A robot's wrist swings on a plain shaft between two aluminium ears. At each end one part must hold the shaft in its ear and clamp the bearing beside it.

Distances run along the shaft from its middle:
- Bearing: 40 mm bore, its inner ring's outer face at 68 mm. A shim of 40 x 50 mm, nominally 1 mm thick, lies on it and sets the preload.
- Ear: 52 mm bore from 74 to 147 mm, with four M6 threads in its outer face on a 70 mm circle.
- Shaft: 40 mm, ending at 144 mm, with an M12 thread in its end.

The radial load is about 4 kN at each end. The shaft may move neither endwise nor sideways. Fitting is from outside only, in a dusty mill. Yearly need: 120.

One flanged sleeve can do all of it. Its 52 mm spigot fills the ear's bore and its 40 mm bore takes the shaft, leaving a 6 mm wall. The spigot is 78 mm long, so its end stands at 69 mm and presses on the inner ring through the shim. A thicker or thinner shim changes the preload, and the sleeve stays as it is.

A floor closes the bore at 144 mm, where the shaft ends. An M12 screw through a 13.5 mm hole pulls the shaft against it, and with a cap at each end the shaft cannot shift. The flange is 86 mm across and 10 mm thick, with four 6.6 mm holes.

Spigot and bore are turned in one chucking, because any offset between them would tilt the shaft. 42CrMo4 keeps the thin wall and the narrow pressing edge from yielding. Paint protects the outside.

CAD program (OpenSCAD, mm):

```openscad
// Wrist cap. Z = 0 is the ear's outer face, 147 mm from the shaft's middle; Z points outward.

$fn = 180;
eps = 0.01;

clear_m6 = 6.6;
clear_m12 = 13.5;
play = 0.04;  // off spigots and pins

pivot_d = 40;
pivot_face = 68;
pivot_cap = 52;
flange = 86;
t = 10;
screw_r = 35;
seat = 147;

shim_t = 1;  // DIN 988, chosen at assembly from 0.8 to 1.2 to set the preload
shaft_short = 3;  // a pivot shaft ends this far inside the cap's seat

r = (pivot_cap - play) / 2;
deep = pivot_face + shim_t - seat;

function unit(v) = v / norm(v);

module ring(r, count, z = 0, start = 0) {
    for (k = [0 : count - 1])
        rotate([0, 0, start + 360 * k / count])
            translate([r, 0, z])
                children();
}

module bore(d, depth) {
    translate([0, 0, -depth - eps])
        cylinder(d = d, h = depth + 2 * eps);
}

// Revolves [radius, z] corners, given anticlockwise, about Z; outer corners are chamfered.
module turned(corners, edge = 0.5) {
    n = len(corners);
    points = [
        for (i = [0 : n - 1])
            let (
                here = corners[i],
                come = unit(here - corners[(i + n - 1) % n]),
                go = unit(corners[(i + 1) % n] - here),
                sharp = edge > 0 && here[0] > 0 && cross(come, go) > 0.9
            )
            each sharp ? [here - come * edge, here + go * edge] : [here]
    ];
    rotate_extrude()
        polygon(points);
}

difference() {
    turned([
        [pivot_d / 2, deep],
        [r, deep],
        [r, 0],
        [flange / 2, 0],
        [flange / 2, t],
        [clear_m12 / 2, t],
        [clear_m12 / 2, -shaft_short],
        [pivot_d / 2, -shaft_short]
    ]);
    ring(screw_r, 4, t, start = 45)
        bore(clear_m6, t);
}
```
